Cooling air enters an RF matching box through this end wall. Dimensions in mm; y runs back from the case front, z up from its underside, depth inward from this wall's outer face.
- Air: an estimated 65 m³/h, drawn in past motors and a power supply. A 12 mm test finger must not enter.
- Front and rear panels cover this wall's ends; their inner faces are at y 2.5 and 482.5. M4 screws pass through them at depth 22, z 24.5/101.5/164. Their own flanges reach 20 mm inward from the case's front and rear along base and cover.
- Base, top at z 6: M4 cap screws driven from above, depth 13, y 29/155/230/330/456.
- Cover, underside at z 176: M3 screws, depth 8, y 39.5/141/242.5/344/445.5.
- For service off the chamber, the 20 kg box lies on this wall.
- Quantity 300 a year; room 5 to 40 °C.

This wall is an air grille that also closes the case. I fold it from 2.5 mm 5052 aluminium. The laser cuts the grille along with the outline, so the vents need no tool of their own.

There are 48 slots, 50 mm long and 4 mm wide, in two rows. The width keeps the 12 mm finger out. Together they open 48 x 197 = about 9,400 mm², so 65 m³/h enters at 65 / 3600 / 0.0094 = 1.9 m/s.

The end flanges are 30 mm deep because the panel screws sit 22 mm in, beyond the reach of a 20 mm flange. Top and bottom flanges are 20 mm deep and stop 1 mm clear of the panels' own. The top one has 8 mm holes through which the foot screws are driven.

No screw enters through the outer face, so the box can lie on it. The 196 N (20 x 9.81) then spreads over a flat sheet stiffened on all four sides.

The part in CadQuery (millimetres):

```python
"""Right wall. The origin is the middle of its outer face, at the case's y 242.5 and z 91; here x runs to the case front, y up and z inward."""

import math

import cadquery as cq

D, H = 485, 178
BASE_T, COVER_T, WALL = 6, 2, 2.5
TOP = H - COVER_T
WALL_H, MID = TOP - BASE_T, (TOP + BASE_T) / 2
BEND, FLANGE = 2 * WALL, 20  # outside radius and depth of the walls' flanges
EDGE, INSET = 8, 13  # screw lines, from a wall's outer face
ROWS = [D / 2 + 101.5 * k for k in range(-2, 3)]
CLEAR = {2.5: 2.9, 3: 3.4, 4: 4.5, 5: 5.5, 6: 6.6}
CLINCH = {3: 4.2, 4: 5.4}  # holes for clinch nuts and standoffs
ACCESS_D = 8  # passes screw and driver through a top flange to the foot below
VENT_L = 50
VENT_W = 4
VENT_PITCH = 10
EAST, NORTH, WEST, SOUTH = 0, 90, 180, 270
FOOT_ROWS = (29, 155, 230, 330, 456)  # clear of the cover's nuts
LENGTH = D - 2 * WALL


def flange(side, across, length, depth):
    """A square bend of inside radius WALL that leaves the sheet towards side and rises along z."""
    s = math.sqrt(0.5)
    return (
        cq.Workplane("XZ")
        .moveTo(0, 0)
        .threePointArc((BEND * s, BEND - BEND * s), (BEND, BEND))
        .lineTo(BEND, depth)
        .lineTo(WALL, depth)
        .lineTo(WALL, BEND)
        .threePointArc((WALL * s, BEND - WALL * s), (0, WALL))
        .close()
        .extrude(length / 2, both=True)
        .translate((across / 2 - BEND, 0, 0))
        .rotate((0, 0, 0), (0, 0, 1), side)
    )


def flange_holes(y, points, d):
    """Holes through a long flange, from y down by BEND."""
    return cq.Workplane("XZ", origin=(0, y, 0)).pushPoints(points).circle(d / 2).extrude(BEND)


# the sheet and its bends
root = D / 2 - FLANGE - 1
body = cq.Workplane("XY").box(LENGTH - 2 * BEND, WALL_H - 2 * BEND, WALL, centered=(True, True, False))
for side in (NORTH, SOUTH):
    body = body.union(flange(side, WALL_H, 2 * root, FLANGE))
for side in (EAST, WEST):
    body = body.union(flange(side, LENGTH, WALL_H - 2 * BEND, 30))

# Ears beside the flanges close the corners, out to reach from the middle.
reach = D / 2 - 2 * BEND
body = body.union(
    cq.Workplane("XY")
    .pushPoints([(-(reach + root) / 2, 0), ((reach + root) / 2, 0)])
    .rect(reach - root, WALL_H)
    .extrude(WALL)
)
reliefs = (
    cq.Workplane("XY")
    .rarray(2 * root + WALL, WALL_H, 2, 2)
    .slot2D(2 * (BEND + WALL), WALL, 90)
    .extrude(WALL)
)
body = body.cut(reliefs)

# cover nuts, foot screws and the access to them
cover_seats = [(D / 2 - y, EDGE) for y in ROWS]
foot_seats = [(D / 2 - y, INSET) for y in FOOT_ROWS]
body = (
    body.cut(flange_holes(WALL_H / 2, cover_seats, CLINCH[3]))
    .cut(flange_holes(BEND - WALL_H / 2, foot_seats, CLEAR[4]))
    .cut(flange_holes(WALL_H / 2, foot_seats, ACCESS_D))
)

# clinch nuts in the front and rear flanges
body = body.cut(
    cq.Workplane("YZ")
    .pushPoints([(z - MID, 22) for z in (24.5, 101.5, 164)])
    .circle(CLINCH[4] / 2)
    .extrude(D / 2, both=True)
)

# air inlet
vents = (
    cq.Workplane("XY")
    .rarray(VENT_PITCH, VENT_L + VENT_PITCH, 24, 2)
    .slot2D(VENT_L, VENT_W, 90)
    .extrude(WALL)
)
result = body.cut(vents)
```
